Shifts air between the hot and cold ends of a small engine, by moving to and fro in a glass tube.

- Datum: its open mouth, on the axis.
- Tube: 13.4 mm bore with a hemispherical end. At the hot end of the stroke the tube's inner tip is 33.3 mm from the mouth. Leave at least 0.5 mm there, and 0.3 to 1 mm all round.
- The rod's play lets the far end droop 0.10 mm.
- A plug closes the mouth: spigot 10.835 mm across and 4 mm long, pressed in, with a rim that stops on the mouth.
- Acceleration reaches 177 m/s² at 1,500 rpm, so keep it under 5 g.
- One end sees 300 °C, the other about 50 °C.
- No loose air space may open to the engine.
- 10,000 are made each year.

A closed, light can is wanted. I turn it from aluminium 6061 bar and drill it out; it weighs 3.3 g. Stainless would leak much less heat along the wall, but weighs almost 10 g in this shape. The heat leak is the price.

The can is 12.4 mm across, with 0.5 mm round it, or 0.4 mm where it droops. It is 32.5 mm long with a round end that follows the tube, and clears the tip by 0.8 mm.

The 10.6 mm bore is 26.5 mm deep and leaves a 0.9 mm wall. Its drill point fits inside the round end.

The mouth is opened to 10.8 mm for 5 mm, so the plug's rim seats before its spigot bottoms. The 0.035 mm press stretches the 0.8 mm wall there to at most 69,000 × 0.035/10.8 = 224 MPa. That is under the metal's 275 MPa cold; whether it relaxes in the heat is to be tested.

CAD program (FreeCAD, mm):

```python
"""Displacer. Mouth at z = 0."""

from math import radians, tan
import FreeCAD as App
import Part
from FreeCAD import Vector

CAN_D, CAN_L = 12.4, 32.5
CAN_BORE, CAN_DEPTH, CAN_SEAT = 10.6, 26.5, 10.8  # the wall is 0.9, and 0.8 round the plug
PLUG_L = 4


def point(d):
    """Length of a 118 degree drill point."""
    return d / 2 / tan(radians(59))


def drilled(d, depth):
    """A blind hole with its drill point, from z = 0 downward."""
    bore = Part.makeCylinder(d / 2, depth, Vector(0, 0, -depth))
    tip = Part.makeCone(0, d / 2, point(d), Vector(0, 0, -depth - point(d)))
    return bore.fuse(tip)


def test_tube(d, length):
    """A round-ended cylinder from z = 0 downward."""
    r = d / 2
    tube = Part.makeCylinder(r, length - r, Vector(0, 0, r - length))
    end = Part.makeSphere(r, Vector(0, 0, r - length), Vector(0, 0, 1), -90, 0, 360)
    return tube.fuse(end).removeSplitter()


seat = Part.makeCylinder(CAN_SEAT / 2, PLUG_L + 1, Vector(0, 0, -(PLUG_L + 1)))
can = test_tube(CAN_D, CAN_L).cut(drilled(CAN_BORE, CAN_DEPTH)).cut(seat)

result = can.removeSplitter()
Part.show(result)
```
